- Pumps oil in a foot-operated jack; a pedal linkage pushes it in and pulls it back.
- All positions are from the pump sleeve's inner end, outward positive, with the plunger fully out.
- Sleeve: 14.3 mm bore, 45 mm long overall, with a U-cup from 32 mm and a wiper near its outer end. The plunger is fitted from the inner end.
- A round-wire snap ring, 1 mm wire, 13 mm inside, rests against a cone in the sleeve, its centre at 5.4 mm.
- Chamber floor at -27 mm; pedal travel 28 mm, hard stop at 30 mm.
- Linkage: 5/16 inch clevis pin, crosswise, at 103.9 mm.
- Push up to 1.15 kN. Outer end exposed to dust and disinfectant.
- Yearly need: 4,000.

The seal's life depends on this surface, so I take C45, turn the ends, induction harden the run, grind it centreless and hard chrome it. At 14.22 mm it has 0.08 mm of play in the sleeve.

The inner end lies at 3 mm, which leaves exactly 30 mm to the chamber floor. A groove close to that end holds the snap ring that keeps the plunger in.

The outer 18 mm are only 12.7 mm across. When the plunger is pushed through from inside, this tip passes the seals without its cross hole touching their lips, and a 2 mm ramp then opens them. Even fully in, the ramp stays about 17 mm outside the sleeve, so the seals always run on the ground part.

The push bears on the inner side of the 8 mm eye: 1,154 / (7.94 × 12.7) = 11 MPa. The 32 mm² or so beside the eye carry only the pull back; even the full 1,154 N would make just 36 MPa there, which is little for C45.

The model, in CadQuery:

```python
"""Plunger. z = 0 is its inner end, which lies 3 mm outward of the sleeve's inner end; +z points outward.

PLUNGER_TOP and the names that end in _Z are heights over the middle of the jack's base, which is BASE_H high.
"""

import cadquery as cq

LEAD_IN = 0.5
BASE_H = 76.2
PLUNGER_D, PLUNGER_PLAY, PLUNGER_TOP = 14.3, 0.08, 122
EYE_TIP_D, EYE_TIP_L, EYE_RAMP, EYE_D, EYE_AT, EYE_CHAMFER = 12.7, 18, 2, 8, 8, 0.8  # for a 5/16 inch clevis pin
SNAP_BORE = 13
SNAP_WIRE = 1
SNAP_GROOVE = 1.1
PLUNGER_HEEL = 3
SLEEVE_ROOM, SNAP_AT = 6, 0.6  # the chamber runs on into the sleeve, whose cone stops the ring and presses it into its groove
PUMP_PORT = 29.5
COPPER_RINGS = {12: (16, 1.5), 16: (20, 1.5)}  # DIN 7603 A, bore: outside and thickness
SLEEVE_Z = BASE_H / 2 - PUMP_PORT + COPPER_RINGS[16][1]
SNAP_Z = SLEEVE_Z + SLEEVE_ROOM - SNAP_AT
PLUNGER_Z = SNAP_Z - SNAP_WIRE / 2 + SNAP_GROOVE - PLUNGER_HEEL
PLUNGER_L = PLUNGER_TOP - PLUNGER_Z


def turned(*corners):
    """A solid of revolution about z, from the (diameter, z) corners of its section."""
    outline = [(d / 2, z) for d, z in corners]
    return cq.Workplane("XZ").polyline(outline).close().revolve(360, (0, 0), (0, 1))


def groove(d0, d1, z, width):
    return cq.Workplane("XY", origin=(0, 0, z)).circle(d1 / 2).circle(d0 / 2).extrude(width)


d, step = PLUNGER_D - PLUNGER_PLAY, PLUNGER_L - EYE_TIP_L
eye = cq.Workplane("XZ", origin=(0, 0, PLUNGER_L - EYE_AT)).circle(EYE_D / 2).extrude(PLUNGER_D, both=True)
plunger = (
    turned((0, 0), (d, 0), (d, step - EYE_RAMP), (EYE_TIP_D, step), (EYE_TIP_D, PLUNGER_L), (0, PLUNGER_L))
    .faces(">Z").edges().chamfer(EYE_CHAMFER)
    .faces("<Z").edges().chamfer(LEAD_IN)
    .cut(groove(SNAP_BORE, PLUNGER_D, PLUNGER_HEEL - SNAP_GROOVE, SNAP_GROOVE))
    .cut(eye)
)

result = plunger
```
